A spray disc, 50 mm across, spins at 9,000 rpm inside a round skirt that is open below. Keep a 12 mm finger, and clods, off it.

Measure down from the disc's top face. The disc's hub ends at 10 mm, and so does the skirt's lip, which is 75.6 mm across inside. Three bosses with pilot holes for 2.9 mm tapping screws face down at 5 mm, on a radius of 33 mm, 120° apart.

Drops leave the disc's rim along its tangent, anticlockwise seen from above, and are turned down through the mouth. A second liquid passes as a thin jet parallel to the axis, at 33 mm radius, 20° clockwise of one boss. Neither may be blocked more than needed, and liquid mustn't collect.

If the head snags, the robot's whole pull of 100 N may come on the guard sideways. Crop chemicals wet it. Just one is made.

A full grille would catch the spray, so I hang a small plate under the disc and leave a ring open round it. The plate is 60 mm across and 2 mm thick, with its top 16 mm down. Its edge is then 7.8 mm inside the lip and 6 mm below it: a gap of 9.8 mm, too narrow for the finger. It clears the hub by 6 mm and the jet by 3 mm. Nine 8 mm holes drain it.

Three vanes carry the plate, each 6 x 2 mm and turned along the drops' path, so the spray meets only a thin edge. They start from feet 2.5 mm thick, screwed to the bosses. If 100 N bent all three the weak way, over 8.5 mm, the stress would be about 41 MPa; PA12 bears some 45.

Vanes between two plates would need supports in filament. Sintered nylon needs none, is nearly as strong across its layers, and suits one piece.

The model, in CadQuery:

```python
"""Disc guard. Keeps fingers and clods off the disc. It hangs on three thin vanes that stand edge-on to the drops, which leave anticlockwise as seen from above. z points up, and its zero lies 80 mm above the disc's top face."""

from math import asin, atan2, cos, degrees, radians, sin
import cadquery as cq

CLEAR = {2.5: 2.9, 3: 3.4, 4: 4.5, 5: 5.5}
DISC_D = 50
CAGE_D, CAGE_T, CAGE_Z, CAGE_DRAINS = 60, 2, 96, (8, 8, 20)  # the guard under the disc; number, diameter and radius of its drains
CAGE_FEET = 3
CAGE_START = 100
CAGE_SCREW_R = 33
CAGE_SEAT = 85
CAGE_FOOT = 2.5
CAGE_BOSS_D = 7
VANE, VANE_R, VANE_AHEAD = (6, 2), 31, 14

drains, drain_d, drain_r = CAGE_DRAINS
along_drops = degrees(asin(DISC_D / 2 / VANE_R))
ahead = cq.Vector(cos(radians(VANE_AHEAD)), sin(radians(VANE_AHEAD)), 0)
vane = ahead * VANE_R
screw = cq.Vector(CAGE_SCREW_R, 0, 0)
middle = (vane + screw) * 0.5
span = vane - screw

seat = cq.Workplane("XY", origin=(0, 0, -CAGE_SEAT))
foot = (
    seat.moveTo(middle.x, middle.y)
    .slot2D(span.Length + CAGE_BOSS_D, CAGE_BOSS_D, degrees(atan2(span.y, span.x)))
    .moveTo(CAGE_SCREW_R, 0)
    .circle(CLEAR[3] / 2)
    .extrude(-CAGE_FOOT)
)
blade = (
    cq.Workplane("XY", origin=(0, 0, -CAGE_SEAT))
    .moveTo(vane.x, vane.y)
    .slot2D(*VANE, angle=VANE_AHEAD + along_drops)
    .extrude(CAGE_SEAT - CAGE_Z - CAGE_T)
)
root = ahead * (CAGE_D / 2 - 0.5)
pad = (
    cq.Workplane("XY", origin=(0, 0, -CAGE_Z))
    .moveTo(root.x, root.y)
    .circle((VANE[0] + 1) / 2)
    .extrude(-CAGE_T)
)
foot = foot.union(blade).union(pad)

guard = (
    cq.Workplane("XY", origin=(0, 0, -CAGE_Z))
    .circle(CAGE_D / 2)
    .polarArray(drain_r, 0, 360, drains)
    .circle(drain_d / 2)
    .moveTo(0, 0)
    .circle(drain_d / 2)
    .extrude(-CAGE_T)
)
for i in range(CAGE_FEET):
    guard = guard.union(foot.rotate((0, 0, 0), (0, 0, 1), CAGE_START + i * 360 / CAGE_FEET))

result = guard
```
